One side of a robot's frame is a rail with two posts on it. It needs bracing, and an exact seat for the suspension's hinge. Lengths count from the wheel's axle, rear positive; heights are from the floor.

- The rail (40 to 70 high) and the posts (30 wide, at ±150, up to 280) share one flat outer face. Their grooves, at 55 high and at ±150, take M6 nuts.
- Hinge pin at +60, 55 high: a 19.96 mm spigot, 7 long, must be located, and a 36 mm flange bears on the outside. An M8 bolt from the rail pulls it in.
- The hinge brings 365 N upward, 33 N m of tilt and up to 300 N fore and aft.
- M6 screws hold stop brackets at -30 and +150, 150 high, and a spray guard at ±30, 192 high.
- A 7 mm motor cable crosses at 0, 82.5 high, moves 5 mm up and down, and must come out downward with the wheel.
- A floor plate lies under the rail, 36 to 40 high. Its opening for the wheel spans ±100 and takes in the rail's outer face. On that face, a castor's bracket begins at -161 and runs forward.

A single plate can do both jobs: as a shear panel it keeps rail and posts square, and it spreads the hinge's tilt over all three. I make it from 8 mm 6061. That swallows the 7 mm spigot whole, and gives the M6 threads for the guard and front stop more than a diameter of length.

It is 320 mm long and reaches up to 268. Between ±96 a tongue goes down to 37 in the floor's opening, to back the whole flange; beyond that the plate ends at 41, clear of the floor. Two screws hold it to the rail at ±110, and two to each post, at 150 and 250. The rear stop's bracket shares the post screw at 150.

The outline is laser-cut; the pin's 20 mm bore is then reamed, since a cut edge wouldn't locate it. Three windows take out metal between the load paths.

The cable passes a 24 mm wide slot that ends at 100 and is open below, so a wheel drops out with its cable attached. All holes go through, so the same plate serves both sides.

CAD program (CadQuery, mm):

```python
"""Drive plate. Braces a rail and two posts, and locates the pivot pin. Its x is the length from the wheel's axle, rear positive, and its y the height from the floor."""

import math
import cadquery as cq

MODULE_HOLES = (400, 300)  # pitches of four M8 holes in the robot's top; the posts stand in line with them
BAR = 30
FLOOR_Z = 36
FLOOR_T = 4
POST_Y = MODULE_HOLES[1] / 2
RAIL_LOW = FLOOR_Z + FLOOR_T
RAIL_Z = RAIL_LOW + BAR / 2
BRACKET_HOLE = 18
CLEAR = {3: 3.4, 4: 4.5, 5: 5.5, 6: 6.6, 8: 9}  # clearance holes
CASTOR_H = 100
PIVOT_Y, PIVOT_Z, ROCK = 60, RAIL_Z, 5  # 5 degrees each way take a 10 mm sill or the ends of a 1:12 ramp
DRIVE_T, DRIVE_L, DRIVE_TOP, DRIVE_TONGUE = 8, 320, 268, (192, 37)
DRIVE_RAIL_Y = 110
DRIVE_WINDOWS = [(-96, 185, 72, 130), (0, 229, 80, 42), (96, 185, 72, 130)]  # y, z, length, height
CABLE_SLOT_W, CABLE_SLOT_TOP = 24, 100
BUSH_BORE = 20
ARM_T = 8
ARM_TOP = CASTOR_H + ARM_T
BUMP_D, BUMP_H, BUMP_REACH = 20, 15, POST_Y - PIVOT_Y  # polyurethane stops before and behind the pivot
BUMP_Z = round(PIVOT_Z + (ARM_TOP - PIVOT_Z) / math.cos(math.radians(ROCK)) + (BUMP_REACH + BUMP_D / 2) * math.tan(math.radians(ROCK)))
DRIVE_POST_Z = (BUMP_Z + BUMP_H + BRACKET_HOLE, 250)
GUARD_SCREWS_AT = (30, 192)
BOTH = (1, -1)


def both_sides(points):
    """The points and their mirror images in x."""
    return [(s * x, y) for x, y in points for s in BOTH]


def symmetric(half):
    """A closed outline from its right half."""
    return [*half, *[(-x, y) for x, y in reversed(half)]]


DRIVE_SCREWS = both_sides([(DRIVE_RAIL_Y, RAIL_Z), *[(POST_Y, z) for z in DRIVE_POST_Z]])
FRONT_BUMP_SCREW = (PIVOT_Y - BUMP_REACH, DRIVE_POST_Z[0])
GUARD_SCREWS = both_sides([GUARD_SCREWS_AT])
DRIVE_TAPS = [FRONT_BUMP_SCREW, *GUARD_SCREWS]

half, low = DRIVE_TONGUE[0] / 2, RAIL_LOW + 1
plate = (
    cq.Workplane("XY")
    .polyline(symmetric([(half, DRIVE_TONGUE[1]), (half, low), (DRIVE_L / 2, low), (DRIVE_L / 2, DRIVE_TOP)]))
    .close()
    .extrude(DRIVE_T)
    .edges("|Z and (<X or >X)")
    .fillet(6)
)
for y, z, length, height in DRIVE_WINDOWS:
    window = cq.Workplane("XY").center(y, z).rect(length, height).extrude(DRIVE_T).edges("|Z").fillet(12)
    plate = plate.cut(window)
cable_slot = cq.Workplane("XY").slot2D(2 * CABLE_SLOT_TOP, CABLE_SLOT_W, 90).extrude(DRIVE_T)
plate = plate.cut(cable_slot)  # open below, so that a wheel goes in and out with its cable
for spots, d in ((DRIVE_SCREWS, CLEAR[6]), (DRIVE_TAPS, 6), ([(PIVOT_Y, PIVOT_Z)], BUSH_BORE)):
    plate = plate.cut(cq.Workplane("XY").pushPoints(spots).circle(d / 2).extrude(DRIVE_T))

result = plate
```
